Design the fixed half of a small eyeglass hinge. All sizes are from the pin's axis. It bears on a flat plastic seat 2.3 mm in front of the pin, on an end piece about 5 mm high. Two rivets in 1.05 mm holes hold it, 2.9 and 5.5 mm inboard of the pin and 0.07 and 0.15 mm off the hinge's middle line, both above it on the wearer's left and both below it on the right. The moving half has a central slot 1.40 mm wide between two cheeks that sweep a radius of 1.4 mm. A screw draws these cheeks together, and its coated shank is made to fill a 1.45 mm bore. At full opening a stop on the moving half presses on this part, 1.9 to 2.7 mm outboard of the pin, with up to 53 N; the pin pulls back as hard. The slot cuts into this stop as far as 2.4 mm outboard of the pin. Sweat reaches it. One part must serve both sides, 4,000 a year.

Up to 53 N on a land under 1 mm long calls for metal. Nickel silver mills cleanly from bar, and a thin nickel plating finishes it.

The plate is 0.8 mm thick, so its face lies 1.5 mm from the pin and the cheeks pass it with 0.1 mm to spare. It is 4.2 mm wide and runs 2.9 mm outboard, which puts metal under the whole stop, and 7 mm inboard, past the second rivet.

One knuckle stands in the middle, left between saw cuts. At 1.36 mm wide it has 0.04 mm of play in the slot, which the screw takes up to pinch it. Its radius is 1.4 mm round the 1.45 mm bore. The two walls beside the bore carry 53 / (2 × 0.675 × 1.36) = 29 MPa. The knuckle's foot is rounded by 0.8 mm where it meets the plate.

The model, in FreeCAD:

```python
"""Front leaf."""

import math
import FreeCAD as App
import Part
from FreeCAD import Vector

SEAT_DEPTH = 5.1
HINGE_W, PLATE_T, KNUCKLE_R, CORNER_R = 4.2, 0.8, 1.4, 1
PIN_GAP = 1.5  # from the pin to the front leaf's plate, and to the temple leaf's stop face
PIN_OUT = 4.2  # from midway between the front rivets to the pin
LEAF_TIP, LEAF_END, LEAF_ROOT_R = 2.9, -7, 0.8  # the plate reaches under the whole stop face
SLOT_W = 1.4
KNUCKLE_W = SLOT_W - 0.04  # the screw draws the cheeks in by this play and pinches the knuckle
OPEN = 108  # from the front leaf's plate to the open temple, which then stands at 93 to the front
NEST = 1.8  # both pins lean this much about the open temples' lines: open, the temples are level; folded, they pass each other
PIN_HOLE = 1.45  # the screw's nylon-coated shank is squeezed into this bore: it leaves no play, and brakes the knuckle
RIVET_HOLE = 1.05
RIVET_PITCH = 2.6
TEMPLE_Z = -1.7
FRONT_GRIP = SEAT_DEPTH + PLATE_T
OPEN_LINE = (App.Placement(Vector(0, 0, 0), App.Rotation(Vector(0, 1, 0), -OPEN))
             * App.Placement(Vector(0, 0, TEMPLE_Z), App.Rotation()))
LEAN = OPEN_LINE * App.Placement(Vector(0, 0, 0), App.Rotation(Vector(1, 0, 0), NEST)) * OPEN_LINE.inverse()
FRONT_RIVETS = [(round(x, 2), round(LEAN.inverse().multVec(Vector(x, 0, PIN_GAP + FRONT_GRIP)).y, 2))
                for x in (-PIN_OUT + RIVET_PITCH / 2, -PIN_OUT - RIVET_PITCH / 2)]


def make_plate():
    """The front leaf's plate."""
    plate = Part.makeBox(LEAF_TIP - LEAF_END, HINGE_W, PLATE_T, Vector(LEAF_END, -HINGE_W / 2, PIN_GAP))
    corners = [e for e in plate.Edges if abs(e.Vertexes[0].Z - e.Vertexes[1].Z) > PLATE_T / 2]
    plate = plate.makeFillet(CORNER_R, corners)
    for x, y in FRONT_RIVETS:
        plate = plate.cut(Part.makeCylinder(RIVET_HOLE / 2, PLATE_T, Vector(x, y, PIN_GAP)))
    return plate


def make_knuckle():
    """The knuckle under the plate, drawn along the pin."""
    root_x = KNUCKLE_R + LEAF_ROOT_R
    root_z = PIN_GAP - LEAF_ROOT_R
    mid = LEAF_ROOT_R * math.sqrt(0.5)

    def point(x, z):
        return Vector(x, -KNUCKLE_W / 2, z)

    outline = [
        Part.LineSegment(point(-root_x, PIN_GAP), point(root_x, PIN_GAP)),
        Part.Arc(point(root_x, PIN_GAP), point(root_x - mid, root_z + mid), point(KNUCKLE_R, root_z)),
        Part.LineSegment(point(KNUCKLE_R, root_z), point(KNUCKLE_R, 0)),
        Part.Arc(point(KNUCKLE_R, 0), point(0, -KNUCKLE_R), point(-KNUCKLE_R, 0)),
        Part.LineSegment(point(-KNUCKLE_R, 0), point(-KNUCKLE_R, root_z)),
        Part.Arc(point(-KNUCKLE_R, root_z), point(-root_x + mid, root_z + mid), point(-root_x, PIN_GAP)),
    ]
    wire = Part.Wire([curve.toShape() for curve in outline])
    knuckle = Part.Face(wire).extrude(Vector(0, KNUCKLE_W, 0))
    return knuckle.cut(Part.makeCylinder(PIN_HOLE / 2, KNUCKLE_W, point(0, 0), Vector(0, 1, 0)))


def make_front_leaf():
    return make_plate().fuse(make_knuckle()).removeSplitter()


result = make_front_leaf()
Part.show(result)
```
